This is the lower of two plates, 30 mm apart, that form a quadcopter's frame; we need 5,000 a year. From the middle of its four arm hinges, x across and y aft, it carries arm hinge posts at (±71.2, ±112), with 4.48 mm spigots 1.3 mm long, and sliding 4.97 mm lock pins at (±55.2, ±102.75). M3 standoffs stand at (±35.5, −136.5), (±87.1, −139.7), (±55.1, −87.5), (±31, ±66), (±97.1, 108.4), (±55.1, 136.5) and (±27, 130). Four 2.9 mm body screws pass at (±31, ±118). Coolers of 44 x 46 mm pass through at y 0 and 104, a 22 x 11 mm battery socket at (−13.5, −97) and a 35 mm square blower at (16.5, −92). A battery tray hangs below on the screws at (±31, ±66) and (±31, 118), and caps under the rear hinges on those at (±97.1, 108.4) and (±55.1, 136.5). The tray ducts the blower's air aft past the coolers, and two 25 mm battery straps cross between it and the plate at y ±44. A camera pod of 24.5 mm radius turns about y −171, 10 mm above the top face. A hard landing pushes each post sideways with 300 N and puts 700 N along the waist. It flies in rain, and cost matters more than the last gram.

The plate is flat and full of holes, so I mill it from 3 mm phenolic laminate, which costs much less than carbon. The smallest section is beside the front cooler's window: 81 mm of waist less a 46 mm opening leaves 105 mm², and 700 N there is 6.7 MPa. Beside the blower, a neck 10 mm wide sees about 12 MPa.

The hinge holes matter more. Each is 4.5 mm, a close fit on its spigot, so the plate's edge and not the screw takes the sideways push. The countersink from below leaves 1.9 mm of full bore. After the spigot's chamfer about 0.95 mm bears, so 300 N gives some 70 MPa, which needs a test.

Lock pins run in 5 mm holes with a small lead-in on the inner face. Socket and blower share one window. The front edge stops at y −147, which leaves the pod 1.5 mm.

The part in build123d (millimetres):

```python
"""Bottom plate; z = 0 is its underside. With top = True the same code draws the upper plate."""

import math
from build123d import *

MOTOR_X = 215
MOTOR_Y = 195
SWEEP = 30  # of each arm from the cross axis
ARM_LENGTH = 166  # fold axis to rotor axis
FRONT, REAR, LEFT, RIGHT = -1, 1, 1, -1
LEAD_IN = 0.4
PLATE = 3
WAIST, WAIST_Y = 40.5, (-67, 50)
TONGUE, TONGUE_Y, CHIN_Y = 33, -155, -147
TAIL, TAIL_Y, TAPER_Y = 28, 172.5, 141
NOSE_POST, WAIST_POST, TAIL_POST = (35.5, -136.5), (31, 66), (27, 130)
M3_CLEAR, M3_SINK = 3.2, 6.72  # ISO 10642
SINK_WINDOW = (34, 50)
COAX_WINDOW, COAX_Y = (30, 14), 147
COOLER_WINDOW, STRAP_WINDOW, STRAP_WINDOW_Y = (46, 49), (26, 40), 54
PAYLOAD_POINTS = (60, 160)
PAYLOAD_NUT_HOLE = 6
BODY_SCREW_Y = 118
BODY_SCREW_HOLE = 3.6
WING_SIDE = 20.5
WING_END = {FRONT: 32, REAR: 25}
WING_ROOT = 46.5
WING_KINK = 4
STOP_BOSS, STOP_OFFSET, FOLD_STOP = 8.8, 16.1, 24.5
SPIGOT_D = 4.5
LOCK_OFFSET = 18.5
LOCK_D = 5
NOSE_WALL_Y = -145.5
SINK_Y = -4
SINK_SCREWS = (42, 88)
TRANSMITTER_Y = 104
BLOWER_AT = (16.5, -92)
BLOWER = (35, 10)
BASE_SCREWS = [(18, 138.5), (9, 159)]
TRAY_DUCT = 46
PLUG_AT = (-13.5, -97)
PLUG_SIZE = (22, 11)


def sin(angle):
    return math.sin(math.radians(angle))


def cos(angle):
    return math.cos(math.radians(angle))


PIVOT_X, PIVOT_Y = MOTOR_X - ARM_LENGTH * cos(SWEEP), MOTOR_Y - ARM_LENGTH * sin(SWEEP)


def on_arm(along, ahead, end):
    """A place beside a left arm: along it from its fold axis, and square to it toward the nose."""
    return PIVOT_X + along * cos(SWEEP) + end * ahead * sin(SWEEP), end * (PIVOT_Y + along * sin(SWEEP)) - ahead * cos(SWEEP)


def rear_root(x, ahead):
    """Where a line beside the rear left arm comes to x."""
    return on_arm((x - on_arm(0, ahead, REAR)[0]) / cos(SWEEP), ahead, REAR)


def wing_posts(end):
    """The standoffs that stop a left arm, open and folded."""
    return [on_arm(WING_END[end] - STOP_BOSS / 2, STOP_OFFSET, end), (PIVOT_X - STOP_OFFSET, end * PIVOT_Y + FOLD_STOP)]


def pairs(*places):
    return [(side * x, y) for x, y in places for side in (LEFT, RIGHT)]


def square(width, length, y=0):
    return pairs((width / 2, y - length / 2), (width / 2, y + length / 2))


def symmetric(half):
    return half + [(-x, y, radius) for x, y, radius in reversed(half)]


WAIST_POSTS = square(2 * WAIST_POST[0], 2 * WAIST_POST[1])
OPEN_POSTS = pairs(NOSE_POST, TAIL_POST, *wing_posts(FRONT))
CAPPED_POSTS = pairs(*wing_posts(REAR))
PIVOTS = pairs(on_arm(0, 0, FRONT), on_arm(0, 0, REAR))
LOCKS = {end: pairs(on_arm(-LOCK_OFFSET, 0, end)) for end in (FRONT, REAR)}
COOLERS = [(0, 0), (0, TRANSMITTER_Y)]
BODY_SCREWS = square(2 * WAIST_POST[0], 2 * BODY_SCREW_Y)


def outline(corners, plane=Plane.XY):
    """A closed sketch through corners (x, y, radius)."""
    with BuildSketch(plane) as sketch:
        Polygon(*[corner[:2] for corner in corners], align=None)
        for x, y, radius in corners:
            if radius:
                fillet(sketch.vertices().sort_by_distance((x, y))[0], radius)
    return sketch.sketch


def plate_corners(nose_y):
    edge, rear_end, ahead = 0.4, WING_END[REAR] - 1.2, WING_SIDE - 1.2
    kink = on_arm(WING_KINK, WING_SIDE + edge, FRONT)
    tongue = [(TONGUE, nose_y, 3), (TONGUE, NOSE_WALL_Y - 0.5, 4)] if nose_y < CHIN_Y else [(TONGUE - 1, nose_y, 2)]
    return symmetric([
        *tongue, (WING_ROOT + edge, kink[1], 6), (*kink, 6), (*on_arm(WING_END[FRONT] + edge, WING_SIDE + edge, FRONT), 4), (*on_arm(WING_END[FRONT] + edge, -10, FRONT), 4),
        (WAIST, WAIST_Y[0], 6), (WAIST, WAIST_Y[1] - 5, 4), (WING_ROOT - 1.5, WAIST_Y[1] + 2, 3), (*rear_root(WING_ROOT, ahead), 4),
        (*on_arm(rear_end, ahead, REAR), 3), (*on_arm(rear_end, -16, REAR), 4), (PIVOT_X, TAPER_Y, 6), (WAIST, TAPER_Y, 4), (TAIL, TAIL_Y, 7)])


def plate_holes(top):
    """Countersunk holes, plain holes, and the reamed guides of the lock pins."""
    sunk = OPEN_POSTS + PIVOTS + (WAIST_POSTS if top else [])
    plain = CAPPED_POSTS + (square(*SINK_SCREWS, SINK_Y) + pairs(*BASE_SCREWS) if top else WAIST_POSTS)
    return sunk, plain, LOCKS[FRONT] + LOCKS[REAR]


def plate_seats(top):
    """The places and the diameter of the holes for the payload's nuts, or for the body's screws."""
    return (square(*PAYLOAD_POINTS), PAYLOAD_NUT_HOLE) if top else (BODY_SCREWS, BODY_SCREW_HOLE)


def oblong(y, width, length, radius):
    return symmetric([(width / 2, y + end * length / 2, radius) for end in (FRONT, REAR)])


def plate_windows(top):
    """The corners of each window. Battery socket and blower share one, which runs on over the front strap."""
    if top:
        return [oblong(SINK_Y, *SINK_WINDOW, 3), oblong(COAX_Y, *COAX_WINDOW, 5)]
    (x0, x1), (y0, y1) = ([at + way * (BLOWER[0] / 2 + 1) for way in (-1, 1)] for at in BLOWER_AT)
    socket, (front, back) = PLUG_AT[0] - PLUG_SIZE[0] / 2 - 1, (PLUG_AT[1] + way * (PLUG_SIZE[1] / 2 + 1) for way in (-1, 1))
    y, (width, length) = STRAP_WINDOW_Y, STRAP_WINDOW
    shared = [(socket, front, 3), (x0, front, 1), (x0, y0, 3), (x1, y0, 3), (x1, y1, 3), (TRAY_DUCT / 2, y1, 2), (width / 2, -y - 4, 6), (width / 2, length / 2 - y, 6),
              (-width / 2, length / 2 - y, 6), (-width / 2, -y - 4, 6), (x0, y1 + 2, 2), (x0, back, 1), (socket, back, 3)]
    return [shared, oblong(y, width, length, 6)] + [oblong(at[1], *COOLER_WINDOW, 2.5) for at in COOLERS]


top = False

(sunk, plain, guides), (seats, seat_d) = plate_holes(top), plate_seats(top)
outer, inner = (Pos(0, 0, PLATE), Rot(180, 0, 0))[::1 if top else -1]
with BuildPart() as part:
    extrude(outline(plate_corners(TONGUE_Y if top else CHIN_Y)), PLATE)
    for window in plate_windows(top):
        extrude(outline(window), PLATE, mode=Mode.SUBTRACT)
    with Locations(*plain):
        Hole(M3_CLEAR / 2)
    with Locations(*seats):
        Hole(seat_d / 2)
    with Locations(*PIVOTS):
        Hole(SPIGOT_D / 2)
    with Locations(*[Pos(x, y) * outer for x, y in sunk]):
        CounterSinkHole(M3_CLEAR / 2, M3_SINK / 2, PLATE, 90)
    with Locations(*[Pos(x, y) * inner for x, y in guides]):
        CounterSinkHole(LOCK_D / 2, LOCK_D / 2 + LEAD_IN, PLATE, 90)

result = part.part
```
